Circuit boards travel on round belts along two rails. I need the small wheel that guides such a belt at a section's ends and presses it round the drive wheel.

Datum: the wheel's axis at the rail's face. The belt is a 2 mm polyurethane cord. Its centre runs 2 mm from the rail, at a radius of 6 mm. The wheel turns on a hardened, fixed shoulder 5 mm in diameter, whose flat head begins 4 mm from the rail. The board's underside passes 7 mm above the axis, and a fixed ledge ends 8 mm beside it.

The belt runs at 0.39 m/s and presses on the wheel with roughly 10 N. There is no lubrication, since oil would reach the boards. A machine holds 18, which makes 2,160 a year.

Running dry on a steel shoulder decides the material. Acetal slides on steel without oil, so the wheel needs neither a bearing nor a bush. The pressure is 10 N / (5 x 3.6 mm) = 0.56 MPa. At 0.39 m/s the wheel turns at about 620 rpm, and the bore slides at 0.17 m/s. Pressure times speed is 0.56 x 0.17 = 0.095 MPa m/s, just under the 0.1 or so that plain acetal bears dry in steady running. The margin is thin, so the belts must run only while boards travel, and not all day.

I turn it from bar, with groove and bore on one axis. About two thousand a year of so simple a shape does not call for a mould.

The wheel is 12.5 mm in diameter, so its rim stays 0.75 mm below the board. It is 3.6 mm wide and leaves 0.2 mm to the rail and 0.2 mm to the shoulder's head. The groove has a radius of 1.25 mm for a cord of radius 1, so the cord rests on the bottom and is not wedged. The bore is 5.1 mm for free running.

The part in CadQuery (millimetres):

```python
"""Return pulley. Its axis, level in the machine, stands along z here; the rail's face is z = 0."""

import cadquery as cq

CORD = 2
CORD_IN = 2
RETURN_R = 6

CORD_WHEEL, CORD_GROOVE = (0.2, 3.8), 1.25  # a cord pulley's faces from the rail, and its groove's radius


def cord_wheel(radius):
    rim = radius - CORD / 2 + CORD_GROOVE
    groove = cq.Workplane("XZ").moveTo(rim, CORD_IN).circle(CORD_GROOVE).revolve(360, (0, 0, 0), (0, 1, 0))
    return (
        cq.Workplane("XY", origin=(0, 0, CORD_WHEEL[0]))
        .circle(rim)
        .extrude(CORD_WHEEL[1] - CORD_WHEEL[0])
        .cut(groove)
    )


RETURN_BORE = 5.1

pulley = cord_wheel(RETURN_R).cut(cq.Workplane("XY").circle(RETURN_BORE / 2).extrude(CORD_WHEEL[1]))

result = pulley
```
